When a drone's tail is slid into its sockets, an electrical connector inside each socket must mate blind. This part holds the fixed half, true in angle and depth.

The socket is a carbon tube with a 26 mm bore; measure from its open end. The connector's face must lie 70 mm in. Behind the face it has a flange 15 mm across and 1.5 mm thick, then a round body 12 mm across with a flat 5 mm from its axis. A 3 mm pin stands through the tube's wall at 77.5 mm and reaches in to about 9 mm from the axis, on the same side as the flat. The part goes in from the open end. Mating pushes it inward by hand force, drawing the tail off pulls it outward, and the lead leaves at the far side. Two per aircraft make 60 a year.

I need a plug for the tube with a D-shaped hole and a stop for the pin. That is a small, lightly loaded shape with an awkward bore, so I sinter it from PA12.

It is 25.7 mm across, which leaves 0.15 mm all round for glue, and 12 mm long. It starts right behind the connector's flange, which rests on its end face. The hole is 12.2 mm with its flat 5.1 mm from the axis, so the connector can turn hardly at all. I glue it in as well, because its flange stops it only inward and drawing the tail off pulls it outward.

A keyway 3.2 mm wide is open at the end that goes in first and stops 4.5 mm from the other. I push the part down the tube until the keyway's end meets the pin. That sets depth and angle at once, and the pin, not the wet glue, takes the push of mating. The keyway lies over the flat, where 3.6 mm of wall remains; over the round side it would be 2.6 mm.

The model, in CadQuery:

```python
"""Socket holder. It is pushed down the tail socket until the end of its keyway meets the pin there.

z = 0 is the end under the connector's flange, 71.5 mm in from the tube's open end, and z points further in.
"""

import math

import cadquery as cq

BOND = 0.15  # glue line between bonded pieces
GLUED = 2 * BOND  # taken off the holder's diameter, for the glue round it
PLUG_D = 12
PLUG_FLAT = 5
SLEEVE_PLAY = 0.1
KEY_D = 3
KEY_L = 6
KEY_PLAY = 0.1
TUBE_D = 30
TUBE_WALL = 2
TUBE_BORE = TUBE_D - 2 * TUBE_WALL
HOLDER_L = 12


def plug_seat(play, z0, z1):
    """A bore for half a joint plug, with its flat toward +y."""
    r = PLUG_D / 2 + play
    flat = PLUG_FLAT + play
    x = math.sqrt(r**2 - flat**2)
    return (
        cq.Workplane("XY", origin=(0, 0, z0))
        .moveTo(-x, flat)
        .lineTo(x, flat)
        .threePointArc((0, -r), (-x, flat))
        .close()
        .extrude(z1 - z0)
    )


def key_block(play, r, z0, z1):
    """A key that stands toward +y from the radius r, or with play its keyway."""
    y0 = r - 2 * play
    return cq.Workplane("XY", origin=(0, y0, z0)).box(
        KEY_D + 2 * play, 20 - y0, z1 - z0, centered=(True, False, False)
    )


HOLDER_KEY_R = TUBE_D / 2 - KEY_L - 0.1

holder = (
    cq.Workplane("XY")
    .circle((TUBE_BORE - GLUED) / 2)
    .extrude(HOLDER_L)
    .faces("<Z or >Z")
    .edges()
    .chamfer(0.5)
    .cut(plug_seat(SLEEVE_PLAY, -1, HOLDER_L + 1))
    .cut(key_block(KEY_PLAY, HOLDER_KEY_R, (HOLDER_L - KEY_D) / 2, HOLDER_L + 1))
)

result = holder
```
